Cables run inside a robot's hollow lower arm, and fitters reach them through two openings in its flat front. The openings must be closed against dust and oil mist. Take x along the arm from the shoulder and y across it.

- Openings: x 220 to 345, y −40 to 245, with the lower edge rising to y 60 at x = 345; and x 425 to 690, y 168 to 256, with a point down to y 110 at x = 425.
- The arm's sides lie at y −150 and 200 for x = 105, −135 and 300 for x = 165, −85 and 300 for x = 265, and 124 and 300 from x = 545 on. Its edges are rounded 14 mm, and its front is painted as cast, not milled.
- M6 threads: seven each at x = 140 and 172, from y = −98 in steps of 53; others at (390, 272), (590, 272), (735, 272), (735, 152), (590, 152), (385, 42).
- At the ends of travel, 30 mm polyurethane buffers press at (196, 165) and (156, 193), and a 50 mm wide ring buffer at x = 690, y 134 to 184.
- The arm lifts its own weight, so grams count. 300 a year.

One sheet over both openings has fewer edges where dust can enter than two lids. I laser-cut it from 2 mm 5052 aluminium, which is light and resists damp.

The outline follows the arm's flat and stays inside its rounded edges, so the sheet lies down all round. It runs from x = 128 to 790 and narrows with the arm. Twenty 6.6 mm holes match the threads. The outer top edge is broken 0.5 mm, because hands meet it whenever the arm is opened.

Bare sheet on a cast face, with screws up to 255 mm apart, does not keep out oil mist and fine dust, because nothing fills the gaps between them. So I bed the cover on a 3 mm bead of silicone sealant round each opening, between its edge and the screws, where there is at least 12 mm of room. The sealant is a neutral-cure one, which does not attack the aluminium, and the screws are tightened while it is wet, so that it fills the gaps. It adds about 11 g, and is laid afresh whenever the cover has been off. The threads pass through the arm's wall outside the beads, so the screws go in with medium threadlocker, which closes them too.

The two small buffers press where solid metal backs the sheet. The ring buffer is less well placed: it lands at x = 690, beside a rounded corner of the second opening, so a small part of its footprint has no support. A hard run onto that stop can dent the sheet. I accept this, since a plate stiff enough to bridge the opening would add weight to every move, and a dented cover is cheap to replace.

The part in CadQuery (millimetres):

```python
"""Arm cover."""

import cadquery as cq

CLEAR = {3: 3.4, 4: 4.5, 5: 5.5, 6: 6.6, 8: 9, 10: 11, 12: 13.5, 16: 17.5, 20: 22}  # ISO 273 medium
EDGE_BREAK = 0.5  # on cut edges that a hand meets


def grid(xs, ys):
    return [(x, y) for x in xs for y in ys]


FRONT_T = 2
FRONT_COVER = [(128, -128, 5), (165, -120), (262, -71), (543, 138), (790, 138, 8), (790, 286, 8), (170, 286, 5), (128, 214, 5)]
FRONT_SCREWS = [*grid((140, 172), range(-98, 221, 53)), (390, 272), (590, 272), (735, 272), (735, 152), (590, 152), (385, 42)]


def prism(points, depth):
    """A plate through corners (x, y) or (x, y, radius)."""
    body = cq.Workplane("XY").polyline([p[:2] for p in points]).close().extrude(depth)
    for x, y, *radius in points:
        if radius:
            body = body.edges(cq.selectors.NearestToPointSelector((x, y, depth / 2))).fillet(radius[0])
    return body


cover = prism(FRONT_COVER, FRONT_T)  # bedded on a 3 mm bead of silicone sealant round each opening
cover = cover.faces(">Z").edges().chamfer(EDGE_BREAK)
cover = cover.faces(">Z").workplane(origin=(0, 0, 0)).pushPoints(FRONT_SCREWS).hole(CLEAR[6])

result = cover
```
